Inside a robot's forearm, a 50 mm torch hose and a 12 mm bundle of motor leads share one fixed steel sleeve. Your part keeps them apart, so that the moving hose never rubs the leads.

Distances run forward from the sleeve's rear end. The sleeve has a 72 mm bore, is 104 mm long, and is 74.9 mm across at the rear. Ahead of it a drum with a 164 mm bore turns ±165° round your part. The leads lie still in the sleeve, then must leave sideways, along the turn of a flat coil in that drum. From 172 to 192 mm a cover turns with the drum; its centre hole is 75 mm. The hose must stay shielded past the cover.

The leads are pressed in from outside, without tools. Dry, warm, 400 a year.

A 56 mm bore gives the hose 3 mm all round. Set 6.5 mm off centre in the 72 mm sleeve, it leaves a wall of 1.4 mm on one side and 14.4 mm on the other, and the leads go in the thick side.

Their groove is 13.5 mm wide. At each end of the straight a 12 mm grip with an 8 mm mouth snaps over the bundle. At the front the groove curves round the hose on a 46 mm radius and runs out along the coil.

That curve has no direction in which a mould could open, and 400 a year would not repay slides. So the liner is sintered in PA12 and tumbled smooth for the hose.

A thin nose carries the bore to 195 mm, 3 mm past the cover. It reaches 35.8 mm from the sleeve's axis, so the turning cover clears it by 1.7 mm. A 74.4 mm rim seats on the sleeve's front end, which is 75 mm across, and glue holds the liner.

The rim is at the front because the leads must be pressed in before the liner is home: after that the sleeve shuts the grips' mouths. From the rear the liner could not bring them along. Ahead of the curve it is a full 71.8 mm ring, which leaves them no room in the sleeve. A groove through that ring would not be enough, since the housing behind the sleeve opens to a radius of only 35 mm, and the liner's is 35.9 mm.

So the leads are drawn forward through the empty sleeve and pressed into the grips and the curve by hand. The liner then slides back into the sleeve with them, and the ring stays outside, in the drum. The planner of the assembly is asked to fit the liner in this way, after the drum and before its cover.

The part in build123d (millimetres):

```python
"""Hose liner. Its z points to the rear, and the sleeve reaches from z = -15 to its rear end at z = 89."""

import math
from build123d import *

def polar(radius, angle):
    return radius * math.cos(math.radians(angle)), radius * math.sin(math.radians(angle))


LINER_D = 72
LINER_BORE = 56
LINER_WALL = 1.5
LINER_GROOVE = 13.5
LINER_Z = (-106, -46, 91.5)
LINER_OFFSET = (LINER_D - LINER_BORE) / 2 - LINER_WALL
GROOVE_R, WRIST_TRUNK_D = LINER_D / 2 - LINER_OFFSET, 12
CURVE_Z, CURVE_R, CURVE_D, CURVE_MOUTH, CURVE_RUN_OUT, THICKEST_SIDE = 10, 46, 13, 9, 135, 25
HOSE_XY = polar(-LINER_OFFSET, THICKEST_SIDE)
HOSE_AT = Plane(HOSE_XY, Vector(GROOVE_R, 0) - HOSE_XY)
LINER_CLIP_W, SNAP_MOUTH = 7, 8
LINER_CLIPS = (CURVE_Z + LINER_CLIP_W / 2, LINER_Z[2] - LINER_CLIP_W / 2)
ROLL_TRACK = 75
ROLL_SLEEVE_FRONT, LINER_RIM_T = -15, 2.5
ADD = Mode.ADD
CUT = Mode.SUBTRACT


def outline(points, corner=fillet):
    """A polygon; a third number at a point is the radius, or chamfer, of that corner."""
    area = sum(a[0] * b[1] - b[0] * a[1] for a, b in zip(points, [*points[1:], points[0]]))
    with BuildSketch() as shape:
        Polygon(*[p[:2] for p in (points if area > 0 else points[::-1])], align=None)
        for x, y, size in (p for p in points if len(p) == 3):
            corner(shape.vertices().sort_by_distance((x, y, 0))[0], size)
    return shape.sketch


def disc(d, at=(0, 0), bore=0):
    with BuildSketch() as shape:
        with Locations(at):
            Circle(d / 2)
            if bore:
                Circle(bore / 2, mode=CUT)
    return shape.sketch


def oblong(width, height, radius=0, at=(0, 0)):
    with BuildSketch() as shape:
        with Locations(at):
            if 2 * radius == height:
                SlotOverall(width, height)
            elif radius:
                RectangleRounded(width, height, radius)
            else:
                Rectangle(width, height)
    return shape.sketch


def prism(sketch, start, end, plane=Plane.XY, mode=ADD, taper=0):
    way = plane.z_dir * math.copysign(1, end - start)
    extrude(plane.offset(start) * sketch, abs(end - start), dir=way, taper=taper, mode=mode)


def block(x, y, z, radius=0, mode=ADD):
    prism(oblong(abs(x[1] - x[0]), abs(y[1] - y[0]), radius, (sum(x) / 2, sum(y) / 2)), *z, mode=mode)


def spin(section, plane=Plane.XY, mode=ADD, corner=chamfer):
    """Revolves a section of radii and heights about the plane's z."""
    revolve(plane.location * (Plane.XZ * outline(section, corner)), Axis(plane.origin, plane.z_dir), mode=mode)


def groove_curve(lift=0):
    """A quarter circle wrapped on the hose's wall, and its run-out."""
    r = LINER_BORE / 2 + LINER_WALL + CURVE_D / 2
    quarter = [(math.degrees((CURVE_R - x) / r), z) for x, z in (polar(CURVE_R, a) for a in range(0, 91, 10))]
    run_out = [(quarter[-1][0] + a, CURVE_R) for a in range(15, CURVE_RUN_OUT + 1, 15)]
    return [HOSE_AT.from_local_coords((*polar(r + lift, angle), CURVE_Z - z)) for angle, z in quarter + run_out]


(nose, shoulder, end), r, rim = LINER_Z, LINER_D / 2 - 0.1, ROLL_TRACK / 2 - 0.3
bore, (front, rear) = LINER_BORE / 2, LINER_CLIPS
floor = bore + LINER_WALL + HOSE_XY[0]
with BuildPart() as liner:
    seat = ROLL_SLEEVE_FRONT  # the liner enters from the front, with the leads in it
    spin([(0, shoulder), (r, shoulder, 1), (r, seat - LINER_RIM_T), (rim, seat - LINER_RIM_T), (rim, seat), (r, seat), (r, end), (0, end)])
    prism(disc(LINER_BORE + 2 * LINER_WALL - 0.4), nose, shoulder + 1, HOSE_AT)
    spin([(0, nose), (bore + 0.4, nose), (bore, nose + 2), (bore, end - 2), (bore + 0.4, end), (0, end)], HOSE_AT, CUT)
    block((floor, LINER_D), (-LINER_GROOVE / 2, LINER_GROOVE / 2), (front + LINER_CLIP_W / 2, rear - LINER_CLIP_W / 2), 4, CUT)
    prism(disc(WRIST_TRUNK_D, (GROOVE_R, 0)), CURVE_Z - 1, end, mode=CUT)  # grips the bundle at both ends of the straight
    block((GROOVE_R, LINER_D), (-SNAP_MOUTH / 2, SNAP_MOUTH / 2), (CURVE_Z - 1, end), mode=CUT)
    for width, lift in ((CURVE_D, 0), (CURVE_MOUTH, CURVE_D / 2)):  # the mouth leaves the groove blunt lips
        with BuildLine():
            curve = Spline(groove_curve(lift))
        sweep(Plane(curve @ 0, z_dir=curve % 0) * disc(width), curve, mode=CUT)

result = liner.part
```
